A patient table stands on a turning steel pedestal. This panel closes the lower part of its back and both sides.

Datum: the floor under the pedestal's axis; x points to the rear.

- Pedestal: side faces at y = ±192, rear face at x = 200. Each side has an opening from x = -10 to 150, height 120 to 360.
- Side threads: M5 at x = -44, height 227.
- A cable hose leaves the rear at y = 0, height 135, through a 60 mm hole. Its cuff is held by four M5 on a 90 mm circle at 45°, which go through the panel into the pedestal.
- A front panel ends at x = -92 on both sides. Another panel starts at height 300.
- The fixed foot's top is at height 35, and the pedestal's floor plate spans 55 to 75. Two end stops for the table's swing stand on the foot, up to height 52; their outer corners are 191.1 mm from the axis. Cover that plate's edge but stay clear of the foot and its stops.
- Splashed and wiped; nobody stands on it.
- 300 a year.

The pedestal backs this panel on three sides, except at the side openings, where a 50 N push in wiping bends the top edge by about 1 mm. Thin sheet is enough: 1.5 mm DC01, laser-cut and bent to a U with two bends of 2 mm inside radius. One piece leaves no seam at the rear corners, where fluid would get in. Powder coat protects it.

The legs end at x = -91 and the top edge at height 299, which leaves 1 mm to each neighbour. The lower edge is at 54: it reaches 1 mm below the floor plate and so hides its edge, and when the table turns it passes 19 mm above the fixed foot and 2 mm above the foot's end stops. An edge at 50 would hang 2 mm below the tops of these stops, with the legs only 0.9 mm outside their corners. The play of the stops' M8 screws in 9 mm holes can turn a corner out by 0.8 mm, and the ring that carries the stops can sit 0.3 mm off centre in the foot: 1.1 mm together, so such an edge could rub.

One M5 screw holds each leg. The rear has the 60 mm hose hole and four 5.5 mm holes round it. The cuff's own screws pass through them and clamp the panel to the pedestal, so the back needs no further screws.

The part in CadQuery (millimetres):

```python
"""Rear panel."""

import cadquery as cq

CLEARANCE = {3: 3.4, 4: 4.5, 5: 5.5, 6: 6.6, 8: 9, 10: 11, 12: 13.5}
TABLE_HOSE_D = 60
PEDESTAL_HALF = 192
PEDESTAL_BACK = 200
PEDESTAL_Z = (45, 210, 415)
COLLAR_Z = 300
FRONT_SEAMS = (-92, -60)
REAR_PANEL_T = 1.5
TABLE_CUFF_Z = 135
BEND_R = 2

seam = FRONT_SEAMS[0] + 1
bottom = PEDESTAL_Z[0] + 9  # passes over the foot's end stops
height = COLLAR_Z - 1 - bottom


def block(back, half, radius):
    """A block from the seam to the back, with its two rear corners rounded."""
    return (
        cq.Workplane("XY", origin=(seam, 0, bottom))
        .box(back - seam, 2 * half, height, centered=(False, True, False))
        .edges("|Z and >X")
        .fillet(radius)
    )


panel = block(PEDESTAL_BACK + REAR_PANEL_T, PEDESTAL_HALF + REAR_PANEL_T, BEND_R + REAR_PANEL_T).cut(
    block(PEDESTAL_BACK, PEDESTAL_HALF, BEND_R)
)

hose_hole = (
    cq.Workplane("YZ", origin=(PEDESTAL_BACK - 1, 0, TABLE_CUFF_Z))
    .circle(TABLE_HOSE_D / 2)
    .extrude(4)
)
cuff_holes = (
    cq.Workplane("YZ", origin=(PEDESTAL_BACK - 1, 0, TABLE_CUFF_Z))
    .polarArray(90 / 2, 45, 360, 4)
    .circle(CLEARANCE[5] / 2)
    .extrude(4)
)
side_holes = (
    cq.Workplane("XZ")
    .center(-44, 227)
    .circle(CLEARANCE[5] / 2)
    .extrude(PEDESTAL_HALF + REAR_PANEL_T + 1, both=True)
)

result = panel.cut(hose_hole).cut(cuff_holes).cut(side_holes)
```
